You're designing the fork that hangs a moving bracket on the lower end of a swinging link. Origin: the hinge's centre; y along the pin, z up.

The link's hub is 28 mm across and measures 40 mm over the flanges of its two bronze bushes; the flanges rub on your cheeks. The link itself leaves upwards and swings 32°. The 12 mm pin is 49.9 mm long. At each end a disc, 19 × 2 mm, and an M5 screw head, 2.75 mm high, pull on the cheeks to hold it, and must draw them in slightly. Nothing may stand out beyond y ±30.

Below, the bracket's seat for the fork is at z −41, from x −19.4 to 3.5 and y ±16, with M6 threads at x −5, y ±9 and 4 mm dowels standing up 6 mm at x −14, y ±11. Left of x −19.4 the bracket rises to z −23, and the fork must stay clear of that step.

Somebody leaning on the arm puts 65 N·m across the hinge. The fork travels with the arm, so weight counts. Twelve a year.

Weight points to aluminium, but bronze flanges would wear it bare. So the fork is milled from 6061-T6 and anodised.

The block is 38 mm wide and 60 mm deep. The slot is 40.4 mm wide, 0.4 mm more than hub and flanges: the screws draw the cheeks in and the hub still turns freely. Its floor is 17 mm below the pin, 3 mm clear of the hub. That leaves a 24 mm base, in which the M6 heads sink below the floor.

Recesses 22 mm across and 5 mm deep hide disc and screw head, 4.75 mm together, and leave 50 mm between their floors for the pin. The cheek there is 4.8 mm thick. Leaning loads it with 65 / 0.045 = 1.4 kN, or 25 MPa in the bore. The pin's seats are reamed in line before the slot is cut. The upper corners are cut 9 mm, and the cheeks have a pair of 4 mm cross holes.

CAD program (CadQuery, mm):

```python
"""Bracket fork."""

import cadquery as cq

CLEARANCE = {4: 4.5, 5: 5.5, 6: 6.6}
COUNTERBORE = {5: 9.5, 6: 11}
POINT = 0.182  # height of a 140 degree drill point, in diameters
LEAD, MOUTH = 0.5, 1  # lead-in chamfers: of bores and shafts, and of forks
DOWEL, DOWEL_DEEP, TIGHT = 4, 6.5, 0.02  # hardened dowels 4 x 12, pressed into one side, locate the screwed joints
DOWEL_SLIP = DOWEL + 0.03  # the holes that go on to a pair of dowels
FORK_W, FORK_D, FORK_THROAT = 38, 60, 17
FORK_B_DROP, FORK_B_CORNER = 41, 9
FORK_B_SCREWS, FORK_B_DOWELS = [(-5, -9), (-5, 9)], [(-14, -11), (-14, 11)]
CHEEK_HOLE_X, CHEEK_HOLE_Z = 13, 11
RECESS_D, RECESS_DEEP = 22, 5
PIVOT = 12
BUSH_T = 3
END_FLOAT = 0.2
PIN_SHORT = 0.1
HUB_L = 34
FORK_GAP = HUB_L + 2 * BUSH_T + END_FLOAT + 2 * PIN_SHORT  # the end float is left when the keepers have drawn the cheeks in
PIVOT_L = FORK_D - 2 * RECESS_DEEP


def reamed(d, depth):
    """A blind H7 hole, sunk upwards from the origin."""
    core, floor = round(d - 0.2, 1), depth + 0.8
    return (
        cq.Workplane("XZ")
        .polyline([
            (0, 0), ((d + 0.6) / 2, 0), (d / 2, 0.3), (d / 2, depth),
            (core / 2, depth), (core / 2, floor), (0, floor + POINT * core),
        ])
        .close()
        .revolve(360, (0, 0, 0), (0, 1, 0))
    )


def fork_slot(gap, depth, length, top):
    """A slot along x with a lead-in, sunk from z = top."""
    half = [(gap / 2 + MOUTH, top), (gap / 2, top - MOUTH), (gap / 2, top - depth)]
    return (
        cq.Workplane("YZ")
        .polyline(half + [(-y, z) for y, z in reversed(half)])
        .close()
        .extrude(length / 2, both=True)
    )


def pivot_bore():
    """The pivot's bore along y, with a lead-in and a recess at both ends."""
    half = [
        (0, FORK_D / 2), (RECESS_D / 2, FORK_D / 2), (RECESS_D / 2, PIVOT_L / 2),
        (PIVOT / 2 + LEAD, PIVOT_L / 2), (PIVOT / 2, PIVOT_L / 2 - LEAD),
    ]
    return (
        cq.Workplane("XY")
        .polyline(half + [(x, -y) for x, y in reversed(half)])
        .close()
        .revolve(360, (0, 0, 0), (0, 1, 0))
    )


cheek_holes = (
    cq.Workplane("XZ")
    .pushPoints([(x, -CHEEK_HOLE_Z) for x in (-CHEEK_HOLE_X, CHEEK_HOLE_X)])
    .circle((DOWEL - TIGHT) / 2)
    .extrude(FORK_D / 2, both=True)
)

body = (
    cq.Workplane("XY", origin=(0, 0, -FORK_B_DROP))
    .box(FORK_W, FORK_D, FORK_B_DROP + FORK_W / 2, centered=(True, True, False))
    .edges("|Y and >Z")
    .chamfer(FORK_B_CORNER)
    .cut(fork_slot(FORK_GAP, FORK_W / 2 + FORK_THROAT, FORK_W, FORK_W / 2))
    .cut(pivot_bore())
    .cut(cheek_holes)
)

body = (
    body.copyWorkplane(cq.Workplane("XY", origin=(0, 0, -FORK_THROAT)))
    .pushPoints(FORK_B_SCREWS)
    .cboreHole(CLEARANCE[6], COUNTERBORE[6], 6.5)
)
for x, y in FORK_B_DOWELS:
    body = body.cut(reamed(DOWEL_SLIP, DOWEL_DEEP).translate((x, y, -FORK_B_DROP)))

result = body
```
